Where a 4 mm stainless valve pin leaves a resin chamber, an O-ring seals it. This part backs the O-ring and guides the pin.

- Recess: 7 mm from its floor to the nose of a screwed brass gland. Its bore is 7.5 mm for the first 3.6 mm; above that it widens to the 9 mm tap hole of the gland's M10x1 thread.
- The O-ring, 4 mm bore and 2 mm cord, lies on the floor and shares the recess with this part.
- Resin or hardener pushes from the floor's side at up to 2.8 MPa.
- The pin slides 3 mm at every shot, in under 0.1 s, without oil.
- Cured traces of resin on the pin must not stick to it.
- It is replaced from above when the valve is serviced.
- Yearly need: 400.

The O-ring needs room to deform but not to roll. I leave it 2.5 mm of the recess. Its 2 mm cord then fills 75% of that space, and the other 4.5 mm become this ring's length.

Pressure drives the O-ring against the ring with about 2.8·π/4·(7.5² − 4²) = 88 N, or 3 MPa on its face, and the gland takes that up. What matters is the gap beside the pin, where rubber could creep out. A 4.1 mm bore leaves 0.05 mm a side. The outside is 7.45 mm, so the ring drops in and can be picked out again. Its lowest 1.1 mm stands in the 7.5 mm bore, which centres it and keeps the rubber out of the wider tap hole.

PTFE slides dry, resists hardener, and resin doesn't bond to it. Turning from rod holds these sizes at 400 a year with no mould. The outer edges are broken by 0.2 mm so that they don't catch on the way in.

The model, in FreeCAD:

```python
"""Pin packing."""

import FreeCAD as App
import Part
from FreeCAD import Vector

PIN_D = 4
PACKING_BORE = 7.5
PACKING_L = 4.5


def turned(profile):
    """Revolves (radius, height) points about Z."""
    points = [Vector(r, 0, h) for r, h in profile]
    section = Part.Face(Part.makePolygon(points + points[:1]))
    return section.revolve(Vector(0, 0, 0), Vector(0, 0, 1), 360)


def ring_profile(d, bore, length, edge=0.3):
    r, b = d / 2, bore / 2
    return [(b, 0), (r - edge, 0), (r, edge), (r, length - edge), (r - edge, length), (b, length)]


PACKING_PROFILE = ring_profile(PACKING_BORE - 0.05, PIN_D + 0.1, PACKING_L, 0.2)

result = turned(PACKING_PROFILE)
Part.show(result)
```
